All plugs of an industrial robot meet at the rear of a sheet steel box, 560 mm wide and 170 mm from floor to lid, and this panel closes that side and holds them. From the box's middle and its floor, the side lips offer M4 threads at ±256 mm, at heights of 20, 85 and 150 mm. The panel takes two heavy connectors (body 34 by 110 mm, flange 44 by 142, four M4 screws on 32 by 130), three signal sockets and two air fittings, all five with M20 x 1.5 threads and hexagons 28 mm over the corners. Fitters push and pull the plugs by hand, often in gloves, in oil mist. We build 400 boxes a year.

Flat, with many openings and modest loads: this is a laser job in zinc-plated S235, with no bend. The thickness follows from the connectors' screws. They thread straight into the plate, and 4 mm gives an M4 5.7 turns, so no nuts have to be held inside the box.

The plate is 548 by 164 mm, which leaves 3 mm to floor and lid. The connector flanges, 142 mm tall, nearly fill that height, so they stand upright at -205 and +110 mm, in openings of 36 by 112. The three signal sockets go between them, 60 mm apart, which leaves 32 mm between their hexagons for gloved fingers. The air fittings sit 55 mm higher, above that row. Six plain 4.5 mm holes match the lips, so the whole panel comes off with its plugs in place.

CAD program (CadQuery, mm):

```python
"""Connector plate, drawn where it sits on the robot: y = 0 is the box's middle, z = 33 the box's floor, and the plate's inner face lies at x = 575."""

import cadquery as cq

O = (0, 0)


def grid(du, dv, centre=O):
    return sorted({(centre[0] + a * du / 2, centre[1] + b * dv / 2) for a in (-1, 1) for b in (-1, 1)})


LID_Z = 203
BOX_FLOOR, BOX_REAR, BOX_W, PANEL_T = 33, 575, 560, 4
CONNECTORS, SIGNAL_PLUGS = [(-205, 124), (110, 124)], [(-110, 100), (-50, 100), (10, 100)]
AIR_INLETS = [(-70, 155), (35, 155)]
CLEAR = {3: 3.4, 4: 4.5, 5: 5.5, 6: 6.6, 8: 9, 10: 11, 12: 13.5, 16: 17.5, 24: 26}
PLUG_D = 20  # signal sockets and air fittings, M20 x 1.5
BOLT_D = 4
PANEL_BOLTS = grid(512, 130, (0, 118)) + grid(512, 0, (0, 118))
CONNECTOR_BOLTS = [spot for centre in CONNECTORS for spot in grid(32, 130, centre)]  # size 24 B

# The plate and its connector openings share the same corner radius
plate = (
    cq.Workplane("YZ", origin=(BOX_REAR + PANEL_T, 0, 0))
    .pushPoints([(0, (LID_Z + BOX_FLOOR) / 2)])
    .rect(BOX_W - 12, LID_Z - BOX_FLOOR - 6)
    .pushPoints(CONNECTORS)
    .rect(36, 112)
    .extrude(-PANEL_T)
    .edges("|X")
    .fillet(3)
)

plate = (
    plate.pushPoints(SIGNAL_PLUGS + AIR_INLETS)
    .hole(PLUG_D)
    .pushPoints(PANEL_BOLTS)
    .hole(CLEAR[BOLT_D])
    .pushPoints(CONNECTOR_BOLTS)
    .hole(BOLT_D)
)

result = plate
```
